A lifting boom pivots at the top of a steel post, a tube 90 mm wide, 140 deep and 4 thick. The pivot axis crosses the 90 mm width, on the middle of the depth and 42 mm below the post's upper end. The part holds two bushes, 35 × 39 × 30 mm, one at each end, for a 34.95 mm pin. The boom's cheeks straddle the post with 100 mm between them and turn slowly through 74°. At rated load the boom puts up to about 14 kN across the pin, and a pane held to one side adds a rolling moment of 1 kN m. Outdoor use, 200 a year.

The rolling moment matters more than the direct load. The bushes should therefore sit as far apart as the cheeks allow, in one rigid sleeve right through the post.

The sleeve is 98 mm long, which leaves 1 mm to each cheek. The bush centres are then 68 mm apart, so the worst bush carries 14/2 + 1/0.068 = 21.7 kN. Over 35 × 30 mm that is 21 MPa, modest for a slow composite bush.

S355 welds well to the post, and a turned ring is the direct way to a round sleeve. Its bore won't stay true, though: the welds run round both ends, right over the bush seats, and can easily pull them by more than the 0.025 mm that H7 allows. The ring must therefore be turned with a bore of 38 mm, then bored to 39 H7 right through in one setting and chamfered inside once it is welded into the post. The outside is 49.8 mm and the bore 39, so the wall is 5.4 mm. The sleeve stands 4 mm out of the post on each side, enough for a weld all round. All four edges have 0.5 mm chamfers, which lead the bushes in.

The model, in CadQuery:

```python
"""Pivot boss, as finished in the post. Z runs along the pivot axis, from one end of the sleeve."""

import cadquery as cq

PIVOT_BOSS_D = 49.8
OUTER = (100, 140, 4)


def turned(*profile):
    """A profile of (radius, z), revolved about Z."""
    return cq.Workplane("XZ").polyline(profile).close().revolve(360, (0, 0), (0, 1))


outside = PIVOT_BOSS_D
bore = 39
long = OUTER[0] - 2
lead = 0.5

r, b = outside / 2, bore / 2
ring = turned((b + lead, 0), (r - lead, 0), (r, lead), (r, long - lead), (r - lead, long), (b + lead, long), (b, long - lead), (b, lead))

result = ring
```
